A lid swings on this pin 30 times a day for five years. Measured along the axis from the middle, the lid's eye fills ±2.1 mm, the case holds the pin in 2.42 mm holes from 3.2 to 9.5 mm on both sides, and the lid's ears end at ±30.4 mm. Eye and ears have 2.74 mm holes, and each ear has a recess 4 mm wide and 1.4 mm deep outside. The worst load is 230 N across the axis, mostly at the eye. The pin goes in from one side, must not creep out, and is wiped with ethanol; 20,000 are used yearly.

One pin right through lines up all the holes and goes in with one push. At 2.5 mm it presses into the 2.42 mm holes of the case and turns freely in the lid's 2.74 mm holes.

Taking the whole 230 N as a point load between supports 10 mm apart gives 575 N mm, or 375 MPa in a 2.5 mm round. Soft stainless steel yields at about 200 to 350 MPa and would bend, so I use 420 and harden it. It also resists the wiping.

Cold heading forms the 3.6 x 1 mm head from wire with hardly any waste. The shank is 60 mm long, so head and tip end about flush with the ears. The head stays 0.5 mm off the floor of its recess and doesn't clamp the lid. The tip tapers over 0.6 mm to find the holes. A knurl in the first case hole, drawn plain, keeps the pin from creeping.

CAD program (build123d, mm):

```python
"""Hinge pin. One pin through both ears, the case and the middle eye. Its knurl is drawn plain.
Z = 0 is under the head, 29.5 mm from the middle of the hinge; the shank points to -Z."""

from build123d import *

PIN_D = 2.5
HOOD_X = 30.5
HEAD_X, PIN_HEAD = HOOD_X - 1, (3.6, 1)
PIN_L = HEAD_X + HOOD_X


def outline(plane, points):
    """A face through points (u, v) or (u, v, corner radius)."""
    with BuildSketch(plane) as sketch:
        with BuildLine():
            Polyline([p[:2] for p in points], close=True)
        make_face()
        for u, v, radius in (p for p in points if len(p) == 3):
            fillet(sketch.vertices().sort_by_distance((u, v, 0))[0], radius)
    return sketch.sketch


def turned(points, mode=Mode.ADD):
    """An outline of (radius, z), revolved about Z."""
    return revolve(outline(Plane.XZ, points), Axis.Z, mode=mode)


with BuildPart() as pin:
    r, (head, height) = PIN_D / 2, PIN_HEAD
    turned([(0, -PIN_L), (r - 0.3, -PIN_L), (r, 0.6 - PIN_L), (r, 0), (head / 2, 0), (head / 2, height, 0.5), (0, height)])

result = pin.part
```
